- Upper bracket of a syringe drive: it holds the motor and the guide rod's top end, and is the upper stop of the moving yoke.
- Frame: x and y in plan, z up from the bracket's underside, in mm.
- Back plate: front face at y = 236, with screws through it at x = 26 and 44, z = 5.
- Size 17 motor on top, shaft down, on the axis (35, 212): 22 mm pilot, four M3 threads on a 31 mm square.
- Guide rod, 6 mm h6, parallel to the motor's axis at (55, 212), fixed here.
- The yoke comes up flat against the underside, z = 0.
- Thrust along the motor's axis: 150 N, 250 N at a stall.
- Room: x 5 to 80, from the back plate forward to y = 180.
- Dry, indoors. One per instrument, 500 a year.

What matters is that rod and screw run parallel. The motor's pilot has 0.2 mm of play and only centres it; the top face sets the screw's angle. So top face, pilot hole and rod seat are cut in one set-up in a milled 6061 block, 54 x 47 x 10 mm.

The pilot hole is 22.2 mm. The rod's seat is 0.03 mm under 6, a press fit, with a lead-in on the underside. About 6 mm of metal remain between the two.

The motor's screws come from below, and their heads sink into 4 mm counterbores. The underside stays flat, so the yoke stops on the block and not on a screw.

Two M3 threads, 8 mm deep, in the rear edge take the back plate's screws. A stall's 250 N acts 24 mm in front of the plate: 6 N m. The screws sit 5 mm from the edge about which the bracket would tip, so they share 1,200 N, or 600 N each, which M3 screws bear.

CAD program (CadQuery, mm):

```python
"""Motor bracket."""

import cadquery as cq

M3_CLEAR = 3.4
PITCH, LEAD_IN = {3: 0.5, 4: 0.7, 6: 1, 6.35: 0.907, 12: 1}, 0.4
SYRINGE_X = 35
PLATE_Y = (236, 242)
LEAD_Y = 212
ROD_X = 55
ROD_D = 6
PRESS = 0.03
DRIVE_X, DRIVE_Y, DRIVE_THICK, DRIVE_SCREW_PITCH = (12, 66), 189, 10, 18
MOTOR_HOLES = 31
MOTOR_PILOT = 22


def tapped(body, plane, points, d, depth):
    """Blind threads, with the tap drill three pitches deeper."""
    return (
        body.copyWorkplane(plane)
        .pushPoints(points).circle(d / 2).cutBlind(depth)
        .copyWorkplane(plane)
        .pushPoints(points).circle((d - PITCH[d]) / 2).cutBlind(depth + 3 * PITCH[d])
    )


def seat(body, plane, point, d):
    """A bore that takes a fit, with its lead-in."""
    return body.copyWorkplane(plane).pushPoints([point]).cskHole(d, d + 2 * LEAD_IN, 90)


def drive_bracket():
    body = (
        cq.Workplane("XY", origin=(DRIVE_X[0], DRIVE_Y, 0))
        .box(DRIVE_X[1] - DRIVE_X[0], PLATE_Y[0] - DRIVE_Y, DRIVE_THICK, centered=False)
        .edges("|Z and <Y").fillet(4)
    )
    end = cq.Workplane("XZ", origin=(SYRINGE_X, PLATE_Y[0], DRIVE_THICK / 2))
    return tapped(body, end, [(-DRIVE_SCREW_PITCH / 2, 0), (DRIVE_SCREW_PITCH / 2, 0)], 3, 8)


# The underside, centred on the lead screw and facing down
underside = cq.Workplane(cq.Plane(origin=(SYRINGE_X, LEAD_Y, 0), xDir=(1, 0, 0), normal=(0, 0, -1)))

bracket = drive_bracket().copyWorkplane(underside).hole(MOTOR_PILOT + 0.2)
bracket = seat(bracket, underside, (ROD_X - SYRINGE_X, 0), ROD_D - PRESS)
bracket = (
    bracket.copyWorkplane(underside)
    .rarray(MOTOR_HOLES, MOTOR_HOLES, 2, 2)
    .cboreHole(M3_CLEAR, 6, 4)
)

result = bracket
```
